Two of these join the side frames of a wooden stool at the top of its short ends, and people lift the stool by them. Yearly need: 1,200. Heights are measured down the outer face from its top edge.

- The legs' inner faces are 296 mm apart at the top and spread by 4° each toward the floor.
- Each leg has two mortises, square to its face, 6 mm wide, 28 mm high and 18 mm deep. They are centred 8 and 20 mm in from the rail's outer face and run from 12 to 40 mm down.
- The legs' tops, which the rail continues, fall 5.6° toward the seat from a square edge.
- A removable seat pad begins 25.5 mm inside the outer face.
- Corner blocks are fixed to the inner face with 4 mm wood screws, 77 mm either side of the middle and 28 mm down, reaching 18 mm in.
- A sideways push on the stool puts 41 N·m into each end joint.

The joint at each leg decides this rail. Its tenons can be only 17 mm long, so the glue area has to come from having two: four cheeks give about 1,800 mm². The 41 N·m, taken about the tenons' lower edge 14 mm from their middle, pulls with 2.9 kN, or 1.6 MPa on the glue. Where the root relief leaves 25.9 mm of height, bending in the two tenons is 41,000 / (2 x 5.9 x 25.9² / 6) = 31 MPa, which acacia carries with the grain along the rail.

The section is 25 mm thick, just inside the pad's limit, and 40 mm high, so that the tenons' lower edges run out level with the underside. Each tenon has 0.1 mm of play for glue and a small relief at its upper root, where the cutter runs out.

A strip is ripped with the saw tilted 5.6° for the sloping top. The rail is then drilled, tenoned and chamfered lying flat. Its shoulders are cut 4° off square to meet the leaning legs. Two 2.8 mm pilots take the block screws.

CAD program (CadQuery, mm):

```python
"""End rail."""

from math import asin, cos, degrees, radians, sin, sqrt, tan
import cadquery as cq

LENGTH, WIDTH, HEIGHT = 425, 340, 440  # over the frame's top corners
SPLAY, LEAN = 3, 4  # degrees: the legs' outer edges lengthwise, the side frames crosswise
STOCK, END_T = 22, 25  # thickness of the side frames, and of the end rails
EASE = 1  # chamfer on the edges that a hand meets
SADDLE_R, RAIL_H = 1250, 40
LEG_TOP = 52  # width at the top
TENON_PLAY = 0.1
END_TENON = (28, 17)
TWIN_T, TWIN_PITCH, TWIN_AT = 6, 12, 14  # an end rail has twin tenons, their middle so far in from its outer face
RELIEF_R = 2  # the cutter's run-out at a tenon's root
BLOCK_T = 20
BLOCK_SCREW_AT = 73
PILOT_D = 2.8
PILOT_DEPTH = 18
SEAT_SCREW_AT = (150, -112)
BOARD_T = 12
BOARD_DROP = 4


def rise(x, radius):
    """Height of an arc above its lowest point."""
    return radius - sqrt(radius**2 - x**2)


def meet(a, b, c):
    """The point that three planes share."""
    bc, ca, ab = b.zDir.cross(c.zDir), c.zDir.cross(a.zDir), a.zDir.cross(b.zDir)
    total = bc * a.origin.dot(a.zDir) + ca * b.origin.dot(b.zDir) + ab * c.origin.dot(c.zDir)
    return total * (1 / a.zDir.dot(bc))


def seen_from(origin, place):
    """A place's position in the coordinates of the piece that stands at origin."""
    return (origin.inverse * place).toTuple()[0]


def under(along, y, depth):
    """A place on the curved seat, depth below the board's top; its z points down and out."""
    return cq.Location((0, 0, BOARD_R), (0, 1, 0), -degrees(along / BOARD_R)) * cq.Location(
        (0, y, -BOARD_R - depth), (1, 0, 0), 180
    )


DIP = rise(LENGTH / 2, SADDLE_R)
FRAME = cq.Location((0, -WIDTH / 2, HEIGHT), (1, 0, 0), 90 - LEAN) * cq.Location((0, 0, -STOCK / 2))
END = (
    cq.Location((LENGTH / 2, 0, HEIGHT - STOCK * sin(radians(LEAN))), (0, 0, 1), 90)
    * cq.Location((0, 0, 0), (1, 0, 0), 90 - SPLAY)
    * cq.Location((0, 0, -END_T / 2))
)
END_BEVEL = degrees(asin((LENGTH - LEG_TOP) / 2 / SADDLE_R)) - SPLAY  # the end rail's top is flush with the legs' tops
RAIL_FACE = cq.Plane(FRAME * cq.Location((0, 0, -STOCK / 2)))  # the inner faces
END_FACE = cq.Plane(END * cq.Location((0, 0, -END_T / 2)))
OUTER_EDGE = FRAME * cq.Location((LENGTH / 2, 0, 0), (0, 0, 1), SPLAY)
END_JOINT = OUTER_EDGE * cq.Location(
    (-TWIN_AT, END_TENON[0] / 2 - RAIL_H / cos(radians(LEAN)), -STOCK / 2)
)  # down to the rail's underside
END_SHOULDER = cq.Plane(
    origin=seen_from(END, END_JOINT),
    xDir=(sin(radians(LEAN)), cos(radians(LEAN)), 0),
    normal=(-cos(radians(LEAN)), sin(radians(LEAN)), 0),
)
SEAT = cq.Location((0, 0, HEIGHT - DIP - BOARD_DROP))
BOARD_R = SADDLE_R + BOARD_DROP
BOARD_HOLE = under(*SEAT_SCREW_AT, BOARD_T)
BLOCK_MIDDLE = cq.Plane(SEAT * BOARD_HOLE * cq.Location((0, 0, BLOCK_T / 2)))
BLOCK = cq.Location(
    cq.Plane(meet(BLOCK_MIDDLE, RAIL_FACE, END_FACE), BLOCK_MIDDLE.xDir, BLOCK_MIDDLE.zDir * -1)
) * cq.Location((0, 0, 0), (0, 0, 1), -135)
BLOCK_SCREW = BLOCK * cq.Location((0, 0, 0), (0, 0, 1), -45) * cq.Location((0, -BLOCK_SCREW_AT, 0))
END_PILOT = (*seen_from(END, BLOCK_SCREW)[:2], -END_T / 2)  # where the screw enters the rail

END_SECTION = [
    (END_T / 2, 0),
    (-END_T / 2, -END_T * tan(radians(END_BEVEL))),
    (-END_T / 2, -RAIL_H),
    (END_T / 2, -RAIL_H),
]  # outward, up

section = cq.Sketch().polygon(END_SECTION + END_SECTION[:1]).vertices().chamfer(EASE)

# A square tenon with a lead-in at its tip, shouldered at its upper edge
width = END_TENON[0] - TENON_PLAY
tenon = (
    cq.Workplane("XZ")
    .moveTo(-width / 2, 0)
    .lineTo(width / 2, 0)
    .threePointArc((width / 2 - RELIEF_R, RELIEF_R), (width / 2, 2 * RELIEF_R))
    .lineTo(width / 2, END_TENON[1])
    .lineTo(-width / 2, END_TENON[1])
    .close()
    .extrude((TWIN_PITCH + TWIN_T - TENON_PLAY) / 2, both=True)
    .edges("|X and >Z")
    .chamfer(EASE)
)
tenon = cq.Workplane(obj=tenon.val().moved(cq.Location(END_SHOULDER)))

beyond_shoulder = cq.Workplane(END_SHOULDER).rect(WIDTH, WIDTH).extrude(WIDTH)
twin_gap = (
    cq.Workplane(END_SHOULDER)
    .rect(RAIL_H, TWIN_PITCH - TWIN_T + TENON_PLAY)
    .extrude(END_TENON[1])
)
pilot = cq.Workplane("XY", origin=END_PILOT).circle(PILOT_D / 2).extrude(PILOT_DEPTH)

rail = (
    cq.Workplane("ZY")
    .placeSketch(section)
    .extrude(WIDTH / 2)
    .cut(beyond_shoulder)
    .union(tenon)
    .cut(twin_gap)
    .cut(pilot)
    .mirror("YZ", union=True)
)

result = rail
```
